- With its door open, a busway switch box must not switch on. This lever then bars the switch's moving lobe; the shut door holds it clear.
- Datum: its pivot, a fixed 8 mm pin on the side wall.
- Lobe: 3 mm thick, 8 mm radius. When off, its centre is 58.1 mm behind the pivot and 7 mm above. Switching on drives it forward with 420 N.
- The lobe's outer edge sweeps a 63 mm radius round a point 60 mm behind the pivot and 62 mm above.
- Door: its inner face is 17.5 mm in front of the pivot when shut, and can be touched 34 mm above it.
- Return: a light extension spring, anchored 75 mm behind the pivot and 23 mm below.
- It works in the lobe's plane, in a dry indoor box.
- Yearly need: 3,000.

Three arms on one pivot do the work: a strut for the lobe, a finger for the door and a tail for the spring. They share a plane, so one 3 mm plate of S355 is laser-cut and zinc plated.

With the door open, the spring lifts the strut until a ledge at its end meets the lobe's underside. The ledge sets the height, and the strut's end face then stands 1 mm in front of the lobe. The push runs nearly straight to the pivot, so the strut sees little: 420 N/(3 × 11 mm) = 13 MPa from the squeeze, and about as much from bending.

The finger has a rounded tip. The closing door presses it back and turns the pawl 15°, which drops the strut 2.8 mm clear of the lobe's sweep.

With the door shut, the tail puts the spring's eye 23 mm below the pivot, level with its anchor, so the pull has a 23 mm lever.

The model, in build123d:

```python
"""Pawl. The open door lets its strut rise in front of the lobe, which bars switching on. BAIL is the point that the lobe swings round."""

from math import atan2, cos, degrees, dist, radians, sin
from build123d import *

def polar(radius, angle, centre=(0, 0)):
    return centre[0] + radius * cos(radians(angle)), centre[1] + radius * sin(radians(angle))


def heading(start, end):
    return degrees(atan2(end[1] - start[1], end[0] - start[0]))


SHEET = 1.5
LEVER = 3
PIVOT_HOLE = 8.3
EYE = 3
BAIL = (79, 203)
BAIL_SWING = 40
LATCH_R = 55
LATCH_ON = 228
LOBE = 8
PAWL = (19, 141)
PAWL_SWING = 15
PAWL_TAIL = (30, 118)


def bar(start, end, width, mode=Mode.ADD):
    with Locations((Vector(start) + Vector(end)) / 2):
        SlotCenterToCenter(dist(start, end), width, rotation=heading(start, end), mode=mode)


def holes(d, *points):
    with Locations(*points):
        Circle(d / 2, mode=Mode.SUBTRACT)


def off(point, origin):
    return point[0] - origin[0], point[1] - origin[1]


lobe = polar(LATCH_R, LATCH_ON + BAIL_SWING, BAIL)
reach = dist(PAWL, lobe)
with BuildPart() as pawl:
    with BuildSketch():
        with Locations(Rot(Z=heading(PAWL, lobe) - PAWL_SWING)):
            Polygon((0, -7), (reach - 12, -13), (reach + 2, -11), (reach + 2, -LOBE),
                    (reach - LOBE - 1, -LOBE), (reach - LOBE - 1, 4), (0, 4), align=None)
        Circle(10)
        bar((0, 0), off((SHEET + 4, 175), PAWL), 8)
        bar((0, 0), off(PAWL_TAIL, PAWL), 10)
        holes(PIVOT_HOLE, (0, 0))
        holes(EYE, off(PAWL_TAIL, PAWL))
    extrude(amount=LEVER)

result = pawl.part
```
